This is one of two hand levers of a steam-sterilised nail nipper, 5,000 a year. The datum is the pivot axis at the lap plane, z = 0; x runs rearward and the handle lies on the −y side. The other handle laps above z = 0 with a 4.7 mm radius boss, in a head 9 mm thick. The pivot screw has a 4.18 mm shank reaching z = −1.5 and an M3.5 × 0.35 thread below. At (−8.5, −12) a 3.015 mm pin links the handle to a jaw's 2.8 mm fork, of 3.5 mm end radius; after 30° of swing the jaw's tail must be stopped about 5 mm straight outward of the pin. A return barrel, 10.2 mm across, rocks 19° on a 3 mm ball centred at (18.5, −12). A 1.9 mm latch with a spring washer pressed to 0.5 mm turns on a 3 mm pin at (100, −13.2) and folds forward. The palm presses with 100 N, at most 200 N, 68.6 mm behind the pivot.

The 200 N squeeze puts 200 × 68.6/8.5 = 1.6 kN on the link, and the lever is curved with a changing section. I forge it in 420 stainless, then mill, harden to 44 HRC and grind the fits.

The lower half of the lap carries a 4.7 mm radius boss with the thread; the upper half is cleared to 4.8 mm for the other handle. In front, a 2.7 mm tongue enters the fork with 0.1 mm of play, and its shoulder is the opening stop. A round window of 10.2 mm radius clears the barrel. Its ball sits in a drilled 3.7 mm socket, whose 118° cone centres it.

Two saw cuts 2.4 mm wide open the rear end: one for the folded latch, one whose floor stops it upright. The grip grows to 12.4 mm high with a crowned back, and carries 0.5 mm diamond grooves for wet hands.

CAD program (CadQuery, mm):

```python
"""Near handle."""

from math import asin, atan2, cos, degrees, hypot, radians, sin, sqrt, tan

import cadquery as cq

THICK = 9
SCREW_SPAN = 25
BOSS_R, KNUCKLE_R = 4.7, 3.5
SEAM = 0.1  # gap round bosses and knuckles
NOTCH_R = 1.1  # inside corners are round
JAW_LINK = (16.5, 12)  # link pin, from the front screw, for 9 to 1 between mid-grip and mid-edge
HANDLE_LINK = (JAW_LINK[0] - SCREW_SPAN, JAW_LINK[1])
OPEN = 38
OPEN_LINK_Y = HANDLE_LINK[0] * sin(radians(OPEN / 2)) + HANDLE_LINK[1] * cos(radians(OPEN / 2))
JAW_OPEN = degrees(asin(JAW_LINK[1] / hypot(*JAW_LINK)) - asin(OPEN_LINK_Y / hypot(*JAW_LINK)))
TONGUE = 2.7
KNUCKLE_SWING = OPEN / 2 + JAW_OPEN  # here the tongue's shoulder meets the end of the jaw's tail
SAW_D, SAW_RUN = 32, 17  # slitting saw, and the straight length of its cuts
PIN_D, PRESS = 3, 0.015  # the hard link pins are so much larger than the bores of the forks
LINK_D = PIN_D + PRESS
SINK = 0.4
NECK_Z = THICK / 2 - SINK
RUN = 0.02  # play of the ground pivots
LAP_Z = 0  # the ground laps bear on each other here
TAIL_BACK = [(0, 8), (7, 12.2), (13.2, 17.2)]
HANDLE_ROWS = [
    (-13, -6, 20.4, 11, 2.5, 0.8),
    (-8.5, -6, 17.9, 11, 2.5, 0.8),
    (-3, -6, 15.3, 11, 2.5, 0.8),
    (3, -5.5, 15.5, 11, 2.6, 0.8),
    (9, -3.5, 17.4, 10.6, 2.6, 0.8),
    (15, 0, 18.4, 10, 2.4, 0.8),
    (21, 3.6, 17.7, 9.4, 2.2, 0.8),
    (27, 6.6, 15.8, 8.9, 2, 0.8),
    (33, 8.8, 15.7, 8.9, 2.1, 0.8),
    (41, 11.5, 17.9, 10, 2.5, 0.8),
    (51, 14.1, 20.5, 11.4, 3, 0.8),
    (62, 16.1, 22.6, 12.3, 3.4, 0.8),
    (73, 16.8, 23.4, 12.4, 3.5, 0.8),
    (83, 16.3, 22.6, 11.6, 3.4, 0.8),
    (90, 15, 21.2, 10.4, 3.1, 0.8),
    (94.5, 13, 19.8, 9.5, 2.9, 1),
    (97.5, 10.6, 18.6, 9.1, 2.7, 1.4),
    (100, 10, 17.5, THICK, 2.6, 1.6),
    (102, 10.6, 16.6, 8.9, 2.4, 1.6),
    (103.4, 11.7, 15.8, 7.6, 1.9, 1.3),
    (104.2, 13, 15, 4.5, 0.9, 0.8),
]
CROWN_R = 14
FACED_TO = 30  # the flat faces of the head have run out here
NOSE_ANGLE, HORN_ANGLE = 77, 262  # the socket of the knuckle ends at these angles
TAIL_ANGLE = degrees(atan2(TAIL_BACK[-1][1] - JAW_LINK[1], TAIL_BACK[-1][0] - JAW_LINK[0]))
STOP_R, STOP_ANGLE = 5.4, TAIL_ANGLE - KNUCKLE_SWING  # the tongue's shoulder, which is the opening stop
NOSE_INNER = [(-11.2, 9.8), (-9.3, 7), (-1, 0.5)]
WINDOW_X, WINDOW_Y, WINDOW_R, WINDOW_CHAMFER = 18, 1.5, 10.2, 0.6
EYE = (100, 13.2)  # latch pin and catch pin
LATCH_T, WASHER_ROOM = 1.9, 0.5
LATCH_HEEL = [(-1.5, -4.5), (0.5, -4.1)]  # from the latch pin: the heel that stops the latch upright
END_SLOT = LATCH_T + WASHER_ROOM
END_SLITS = [((EYE[0] + LATCH_HEEL[0][0], 16.4, -WASHER_ROOM / 2), angle, END_SLOT) for angle in (98, 180)]
GRIP_X, GRIP_PITCH, GRIP_COUNT = 43, 2.7, 19
GRIP_HALF, GROOVE, FLANK = 5.6, 0.5, 1.3
PIVOT_D, PILOT = 4.2, 1.5  # the shank sits so deep in the lower lap, without play, and keeps shear and bending off the thread
THREAD = 3.5
TAKE_UP = 0.4  # room under the shank to take up wear
SHANK_Z, SHANK_D = LAP_Z - PILOT, PIVOT_D - RUN
THREAD_Z = SHANK_Z - TAKE_UP
SOCKET_X = 18.5
BALL_D, SOCKET_D, BALL_Y = 3, 3.7, 12  # the sockets' depth is held to 0.05, gauged over a ball
DRILL_POINT = 118
SOCKET_END = BALL_Y + BALL_D / 2 / sin(radians(DRILL_POINT / 2))
SOCKET_CONE = SOCKET_D / 2 / tan(radians(DRILL_POINT / 2))
MID = max(row[3] for row in HANDLE_ROWS) / 2


def polar(radius, angle):
    return radius * cos(radians(angle)), radius * sin(radians(angle))


def corners_on(body, centre, radius):
    """The upright edges of a body at that distance from the centre."""
    return body.edges("|Z").filter(
        lambda e: abs(hypot(e.Center().x - centre[0], e.Center().y - centre[1]) - radius) < 1e-4
    )


def slit(middle, angle, width):
    """What the saw takes out: its floor passes through middle, square to that angle."""
    x, y = polar(SAW_D / 2, angle)
    return (
        cq.Workplane("XY", origin=(middle[0] - x, middle[1] - y, middle[2]))
        .slot2D(SAW_RUN + SAW_D, SAW_D, angle - 90)
        .extrude(width / 2, both=True)
    )


def rivet_hole():
    """Countersunk at both ends."""
    r = PIN_D / 2
    return (
        cq.Workplane("XZ", origin=(*EYE, 0))
        .polyline([
            (0, -NECK_Z - 1), (r + 1, -NECK_Z - 1), (r, -NECK_Z),
            (r, NECK_Z), (r + 1, NECK_Z + 1), (0, NECK_Z + 1),
        ])
        .close()
        .revolve(360, (0, 0, 0), (0, 1, 0))
    )


def screw_hole():
    """Pilot for the shank, then the thread, countersunk at its far end."""
    r = THREAD / 2
    return (
        cq.Workplane("XZ")
        .polyline([
            (0, LAP_Z), (SHANK_D / 2, LAP_Z), (SHANK_D / 2, THREAD_Z), (r, THREAD_Z),
            (r, -NECK_Z), (r + SINK + 1, -THICK / 2 - 1), (0, -THICK / 2 - 1),
        ])
        .close()
        .revolve(360, (0, 0, 0), (0, 1, 0))
    )


def half_lap(plan):
    """A lever of that outline: one half carries the boss, the other has room for its partner's."""
    lap = (0, 0, LAP_Z)
    boss = (
        cq.Workplane("XY", origin=lap)
        .moveTo(*polar(BOSS_R, 135))
        .threePointArc((0, -BOSS_R), polar(BOSS_R, 45))
        .close()
        .extrude(-THICK)
    )
    lower = corners_on(plan.translate((0, 0, -THICK)).union(boss), (0, 0), BOSS_R).fillet(NOTCH_R)
    room = cq.Workplane("XY", origin=lap).circle(BOSS_R + SEAM).extrude(THICK)
    upper = corners_on(plan.cut(room), (0, 0), BOSS_R + SEAM).edges(">X").fillet(NOTCH_R)
    return lower.cut(screw_hole()).union(upper)


def crowned(x, inner, back, high, back_r, inner_r, crown_r=CROWN_R):
    """A section of the handle, with a convex back."""
    edge = back - crown_r + sqrt(crown_r**2 - high**2 / 4)
    outline = (
        cq.Workplane("YZ", origin=(x, 0, 0))
        .moveTo(edge, -high / 2)
        .threePointArc((back, 0), (edge, high / 2))
        .lineTo(inner, high / 2)
        .lineTo(inner, -high / 2)
        .close()
    )
    section = cq.Face.makeFromWires(outline.val())
    section = section.fillet2D(back_r, [v for v in section.Vertices() if v.Y > edge - 1e-4])
    section = section.fillet2D(inner_r, [v for v in section.Vertices() if v.Y < inner + 1e-4])
    return section.outerWire()


def faired(rows):
    """The rows with one more between each two, on the curve through their neighbours."""
    ends = [[3 * a - 3 * b + c for a, b, c in zip(*three)] for three in (rows[:3], rows[:-4:-1])]
    run, out = [ends[0], *rows, ends[1]], [rows[0]]
    for k, row in enumerate(rows[1:]):
        out += [[(9 * (b + c) - a - d) / 16 for a, b, c, d in zip(*run[k:k + 4])], row]
    return out


def handle_bow():
    return cq.Solid.makeLoft([crowned(*row) for row in faired(HANDLE_ROWS)])


def grip_grooves(bow):
    """Start, middle and end of the floor of each groove: two borders, then the diagonals between them."""
    first, last = GRIP_X, GRIP_X + GRIP_COUNT * GRIP_PITCH

    def floor(x, z, depth):
        across = cq.Edge.makeLine(cq.Vector(x, 0, 0), cq.Vector(x, 3 * CROWN_R, 0)).intersect(bow)
        back = max(v.Y for v in across.Vertices())
        return cq.Vector(x, back - CROWN_R + sqrt(CROWN_R**2 - z**2) - depth, z)

    grooves = [[floor(x, z, GROOVE + 0.05) for z in (-GRIP_HALF, 0, GRIP_HALF)] for x in (first, last)]
    for hand, depth in ((1, GROOVE), (-1, GROOVE - 0.05)):
        for k in range(-1, GRIP_COUNT + 1):
            x = first + (k + 0.5) * GRIP_PITCH
            a, b = max(-GRIP_HALF, first - x), min(GRIP_HALF, last - x)
            grooves.append([floor(x + s, hand * s, depth) for s in (a, (a + b) / 2, b)])
    return grooves


def vee(points):
    arc = cq.Edge.makeThreePointArc(*points)
    start = arc.startPoint()
    return (
        cq.Workplane(cq.Plane(start, start - arc.arcCenter(), arc.tangentAt(0)))
        .polyline([(0, 0), polar(FLANK, -45), polar(FLANK, 45)])
        .close()
        .sweep(arc)
        .val()
    )


def handle_blank():
    """What both handles share: the bow with its flat head and its diamond grip."""
    bow = handle_bow()
    facing = (
        cq.Workplane("XY")
        .pushPoints([(0, 0, THICK), (0, 0, -THICK)])
        .box(2 * FACED_TO, 2 * FACED_TO, THICK)
    )
    grooves = cq.Workplane("XY").newObject([vee(points) for points in grip_grooves(bow)])
    return cq.Workplane(obj=bow).cut(facing).cut(grooves)


def handle_plan():
    x, y = polar(STOP_R, STOP_ANGLE)
    shoulder, end, back = (HANDLE_LINK[0] + x, HANDLE_LINK[1] + y), EYE[0] + 10, 2 * EYE[1]
    knuckle = cq.Workplane("XY", origin=(*HANDLE_LINK, LAP_Z)).circle(KNUCKLE_R).extrude(THICK)
    plan = (
        cq.Workplane("XY", origin=(0, 0, LAP_Z))
        .polyline([
            HANDLE_LINK, *NOSE_INNER, (end, NOSE_INNER[-1][1]), (end, back), (FACED_TO, back), shoulder,
        ])
        .close()
        .extrude(THICK)
        .union(knuckle)
    )
    return corners_on(plan, HANDLE_LINK, KNUCKLE_R).fillet(NOTCH_R)


def cheek_room(up):
    r = KNUCKLE_R + SEAM
    return (
        cq.Workplane("XY", origin=(*HANDLE_LINK, up * TONGUE / 2))
        .moveTo(*polar(r, HORN_ANGLE))
        .threePointArc((r, 0), polar(r, NOSE_ANGLE))
        .lineTo(*polar(15, NOSE_ANGLE))
        .lineTo(*polar(15, 180))
        .lineTo(*polar(15, HORN_ANGLE))
        .close()
        .extrude(up * THICK)
    )


def window():
    """Chamfered at both ends."""
    neck, flare = THICK / 2 - WINDOW_CHAMFER, WINDOW_R + WINDOW_CHAMFER - THICK / 2 + MID
    return (
        cq.Workplane("YZ", origin=(WINDOW_X, WINDOW_Y, 0))
        .polyline([
            (0, -MID), (-flare, -MID), (-WINDOW_R, -neck), (-WINDOW_R, neck), (-flare, MID), (0, MID),
        ])
        .close()
        .revolve(360, (0, 0, 0), (0, 1, 0))
    )


link_hole = cq.Workplane("XY", origin=(*HANDLE_LINK, 0)).circle((LINK_D + RUN) / 2).extrude(THICK / 2, both=True)

# socket for the barrel's tip
socket = (
    cq.Workplane("XY", origin=(SOCKET_X, 0, 0))
    .polyline([(0, 0), (SOCKET_D / 2, 0), (SOCKET_D / 2, SOCKET_END - SOCKET_CONE), (0, SOCKET_END)])
    .close()
    .revolve(360, (0, 0, 0), (0, 1, 0))
)

piece = half_lap(handle_plan())
for up in (1, -1):
    piece = piece.cut(cheek_room(up))
piece = piece.cut(window()).cut(link_hole).cut(socket)
for cut in END_SLITS:
    piece = piece.cut(slit(*cut))
piece = piece.cut(rivet_hole())

# the near handle lies on the other side
result = piece.mirror("XZ").intersect(handle_blank().rotate((0, 0, 0), (1, 0, 0), 180))
```
